An 18 mm hose bundle rises from a hanging loop, turns over and goes down into an upright profile of 60 x 45 mm. This piece closes the profile's top and grips the bundle on both legs, 149 mm apart, the second leg lying square off the profile's long side. Each leg is held by an M25 x 1.5 gland with 10 mm of thread and a 33 mm hexagon, screwed in from above. The profile offers four M6 threads on a 46 x 31 mm rectangle around the first leg. The hose weighs little, but a hand may press on the far gland with 50 N. It moves up and down with a lift, indoors. 60 a year.

One milled piece of 6061-T6 holds both glands at their 149 mm spacing, with no joint to work loose as the lift moves. The head is 64 x 49 mm and overlaps the profile by 2 mm all round. From it an arm 44 mm wide runs to the second gland and ends in a full radius; the hexagon measures 38 mm over its corners, so it seats with 3 mm to spare each side.

Both holes are threaded for 12 mm and then run through at 23.5 mm, enough for the bundle. The M6 heads are sunk 7 mm, and their counterbores clear the first gland's hexagon by almost 3 mm, so a gland can be turned with the screws in place.

The plate is 24 mm thick. 50 N at 149 mm is 7.5 N m, about 2 MPa across the first gland's hole.

The model, in FreeCAD:

```python
"""Carrier cap; z = 0 lies on the profile's top. Its arm holds the bundle's rising leg off the profile, so that the loop below hangs plumb."""

import FreeCAD as App
import Part
from FreeCAD import Vector

CLEAR = {4: 4.5, 5: 5.5, 6: 6.6, 8: 9, 10: 11, 12: 13.5, 20: 21, 25: 25.5}  # ISO 273
HEAD = {4: 7, 5: 8.5, 6: 10, 8: 13, 10: 16, 12: 18}  # ISO 4762
GLAND_D = 25
FINE_PITCH = 1.5
COL_W = 140
DUCT_D = 70
DUCT_SPACER = (116, 25, 4)
BUNDLE_Y = COL_W / 2 + DUCT_SPACER[2] + DUCT_D / 2
CARRIER_AT = (125, -40)
CARRIER_PORTS = (46, 31)
CARRIER_CAP = (64, 49, 24)
CAP_ARM_W, CAP_ARM_L = 44, BUNDLE_Y - CARRIER_AT[1]


def pair(half):
    return (-half, half)


def drill(shape, places, d, depth):
    return shape.cut([Part.makeCylinder(d / 2, depth, p - Vector(0, 0, depth)) for p in places])


def counterbore(shape, places, d, sink, depth):
    shape = drill(shape, places, HEAD[d] + 2, sink)
    return drill(shape, places, CLEAR[d], depth)


CARRIER_SPOTS = [(x, y) for x in pair(CARRIER_PORTS[0] / 2) for y in pair(CARRIER_PORTS[1] / 2)]
CAP_GLANDS = [Vector(0, y, CARRIER_CAP[2]) for y in (0, CAP_ARM_L)]

w, d, h = CARRIER_CAP
r = CAP_ARM_W / 2
points = [
    Vector(-r, CAP_ARM_L, 0),
    Vector(-r, d / 2, 0),
    Vector(-w / 2, d / 2, 0),
    Vector(-w / 2, -d / 2, 0),
    Vector(w / 2, -d / 2, 0),
    Vector(w / 2, d / 2, 0),
    Vector(r, d / 2, 0),
    Vector(r, CAP_ARM_L, 0),
]
arm_end = Part.Arc(points[-1], Vector(0, CAP_ARM_L + r, 0), points[0]).toShape()
outline = Part.Wire(Part.makePolygon(points).Edges + [arm_end])
cap = Part.Face(outline).extrude(Vector(0, 0, h))


def upright_edges(shape, x, y):
    """The vertical edges at (-x, y) and (x, y)."""
    places = [Vector(sx, y, h / 2) for sx in pair(x)]
    return [e for e in shape.Edges if any(e.CenterOfMass.distanceToPoint(p) < 1e-3 for p in places)]


corners = [e for y in pair(d / 2) for e in upright_edges(cap, w / 2, y)]
cap = cap.makeFillet(4, corners)
cap = cap.makeFillet(5.5, upright_edges(cap, r, d / 2))

cap = drill(cap, CAP_GLANDS, GLAND_D, 12)
cap = drill(cap, CAP_GLANDS, GLAND_D - FINE_PITCH, h)
cap = counterbore(cap, [Vector(x, y, h) for x, y in CARRIER_SPOTS], 6, 7, h)

result = cap
Part.show(result)
```
